An 18,500 N actuator has a 64 mm square body, its corners rounded to a 6 mm radius, but an 82 mm square bearing housing, and this piece joins the two and keeps them on one axis. Taking the body's rear face as datum, the body has a 50 mm seat 3.5 mm deep and four M6 threads on a 52 mm square, reached by long screws from behind that are each tightened to 10 kN; the housing comes with a 49.96 mm pilot 3 mm long, against whose end a 42 mm nut stops 10 mm behind the datum. Four more M6 screws, on a 69 mm square, start beside the body with their 10 mm heads and run back through the housing to hold the motor's end; the yearly number is 400.

The piece is clamped in compression and only has to be flat, square and true, so it is milled from aluminium 6061.

Its thickness follows from the nut: the stop lies 10 mm back and the housing's pilot is 3 mm long, so the housing's face must lie at 13 mm. A 44 mm bore clears the nut by 1 mm all round and lets it retract into the plate, which saves body length.

The front has a pilot of 49.96 mm, 3 mm long, for the body's seat. The rear has a 50 mm seat, 3.5 mm deep, for the housing's pilot. Both pilots are shorter than their seats, so the faces meet first.

The outline is 82 mm square, like the housing. Eight plain 6.6 mm holes pass the two sets of screws. The outer heads bear on the front face and clear the body's rounded corners by 1 mm.

The model, in CadQuery:

```python
"""Body plate B."""

import cadquery as cq

EDGE = 0.5  # broken edges and lead-ins
SPIGOT = 3  # length of the pilots that centre head and bearing housing on the body
SEAT_DEPTH = 3.5  # of the seats for them
PILOT_PLAY = 0.04  # off the diameter of a pilot
SCREW_WAY = 2  # on the diameter, round the nut
BODY_PLATE_T = 13  # B only: joins the body to its wider bearing housing
CAP_HOLE = 6.6  # clearance for the M6 cap screws

# front head
port_pitch = 52  # the four screws at each end of the body
# body
bore_w = 49  # square bore for the guide pads
# bearing housing and adapter flange
housing_w = 82
housing_r = 5
flange_pitch = 69  # bolt circle on A, square on the others
# nut, carrier and screw
nut_d = 42

seat_d = bore_w + 1
nut_way = nut_d + SCREW_WAY

# A square block with both end edges broken
plate = (
    cq.Workplane("XY")
    .rect(housing_w, housing_w)
    .extrude(-BODY_PLATE_T)
    .edges("|Z")
    .fillet(housing_r)
    .faces("|Z")
    .edges()
    .chamfer(EDGE)
)

# A spigot with a lead-in
plate = (
    plate.faces(">Z")
    .workplane(origin=(0, 0, 0))
    .circle((seat_d - PILOT_PLAY) / 2)
    .extrude(SPIGOT)
    .faces(">Z")
    .edges()
    .chamfer(EDGE)
)

# A bore with a lead-in
plate = (
    plate.faces("<Z")
    .workplane(origin=(0, 0, 0))
    .cboreHole(nut_way, seat_d, SEAT_DEPTH)
    .faces("<Z")
    .edges(cq.selectors.RadiusNthSelector(-1))
    .chamfer(EDGE)
)

# The screws that pass through the bearing housing
for pitch in (port_pitch, flange_pitch):
    plate = (
        plate.faces("<Z")
        .workplane(origin=(0, 0, 0))
        .rarray(pitch, pitch, 2, 2)
        .hole(CAP_HOLE)
    )

result = plate
```
